- An alternator on rubber mounts sends six leads up into a fixed terminal trough. This part closes the gap between the two against dust and fingers, and lets the alternator move.
- Datum: the middle of the leads; x along the shaft, y across, z down from the trough floor's underside.
- Above: a flat steel floor with an opening of 186 × 260 mm (x by y).
- Below: a steel frame round the leads, 220 × 280 mm outside and 3 mm thick. At rest its upper edge is at z 8.
- Leads: they fill x ±83, y ±73, and must not be touched.
- Four screw tips stand 5 mm out of the floor at x ±113, y ±75. They are driven in after this part is fitted.
- Warm, dry place with steady vibration.
- One per machine, 400 a year.

The frame's edge moves under a fixed floor, so the joint must be soft. I use a ring of closed-cell sponge, glued to the floor, with the frame pressing into it from below.

- It is 12 mm thick in an 8 mm gap. The frame sinks in by 4 mm, a third of the thickness, and can drop about that far before the joint opens.
- The ring measures 240 × 300 mm outside and 196 × 258 mm inside, so its band is 21 to 22 mm wide. The frame's edge lands 8 to 10 mm from either rim and can shift sideways by that much.
- Its inner edge stays 15 mm from the leads along the shaft and 56 mm across.
- The screw tips end 3 mm above the frame's edge.
- It is cut in one piece on a steel-rule die. Four strips would need less sheet, but would leave a joint at each corner. The corners are rounded, 10 mm outside and 6 mm inside.

CAD program (FreeCAD, mm):

```python
"""Lead seal."""

import FreeCAD as App
import Part
from FreeCAD import Vector

LEAD_SEAL_T = 12
SEAL_OUTSIDE, SEAL_INSIDE = (-120, 120, -150, 150, 10), (-98, 98, -129, 129, 6)


def block(xs, ys, zs, radius):
    """A box with its upright edges rounded."""
    box = Part.makeBox(xs[1] - xs[0], ys[1] - ys[0], zs[1] - zs[0], Vector(xs[0], ys[0], zs[0]))
    upright = [e for e in box.Edges if e.BoundBox.ZLength > (zs[1] - zs[0]) / 2]
    return box.makeFillet(radius, upright)


outside, inside = [
    block(sides[:2], sides[2:], (0, LEAD_SEAL_T), radius)
    for *sides, radius in (SEAL_OUTSIDE, SEAL_INSIDE)
]
seal = outside.cut(inside)

result = seal
Part.show(result)
```
